Inside a car's inverter this conductor joins the negative terminal of the battery connector to the capacitor, at 400 V and up to 500 A. From the terminal's axis, the capacitor's tab, 14 mm wide and 16 long, is centred 116 mm along and 29 mm across; the 9 mm terminal ends, and the tab lies, in one plane, and both are welded on. The positive conductor runs alongside, with its near edge 11 mm across from the terminal's axis, and turns toward the capacitor with its near edge at 103 mm along; 300,000 are required yearly.

Both joints lie in one plane, so the conductor can be a flat L with no bends, blanked from copper strip in a single stroke.

Its section is 14 x 3 mm, as wide as the tab. At 500 A that is 12 A/mm². The path is about 145 mm long, so the resistance is 0.0175 x 0.145 / 42 = 60 micro-ohm and the loss 15 W.

The same width keeps it clear of the positive conductor: 4 mm along the long leg and 6 mm along the short one. A wider bar would run cooler but would eat into that gap. The long leg ends 7 mm past the terminal's axis, so the 9 mm terminal lies wholly on copper. The short leg overlaps the tab by 12 mm for the weld. All corners are rounded to 2 mm and the edges tumbled, because a burr would shorten the gap at 400 V.

CAD program (FreeCAD, mm):

```python
"""Minus bar.

The terminal's axis is at (-88, -77); along is +X and across is +Y. Terminal and tab meet the face at z = 3."""

import FreeCAD as App
import Part
from FreeCAD import Vector

BAR_T = 3
DC_HEADER = (-88, -68)
TERMINALS = [(DC_HEADER[0], DC_HEADER[1] + y) for y in (9, -9)]
BUS_W = 14
BUS_MINUS = (28, TERMINALS[1][1])
BUS_END = -44


def bus_corners(bend):
    (x, y), half, start = bend, BUS_W / 2, DC_HEADER[0] - BUS_W / 2
    return [(start, y - half), (x + half, y - half), (x + half, BUS_END), (x - half, BUS_END), (x - half, y + half), (start, y + half)]


bend = BUS_MINUS

points = [Vector(x, y, 0) for x, y in bus_corners(bend)]
outline = Part.makePolygon(points + points[:1])
bar = Part.Face(outline).extrude(Vector(0, 0, BAR_T))
upright = [e for e in bar.Edges if abs(e.Vertexes[0].Z - e.Vertexes[-1].Z) > BAR_T / 2]
result = bar.makeFillet(2, upright)
Part.show(result)
```
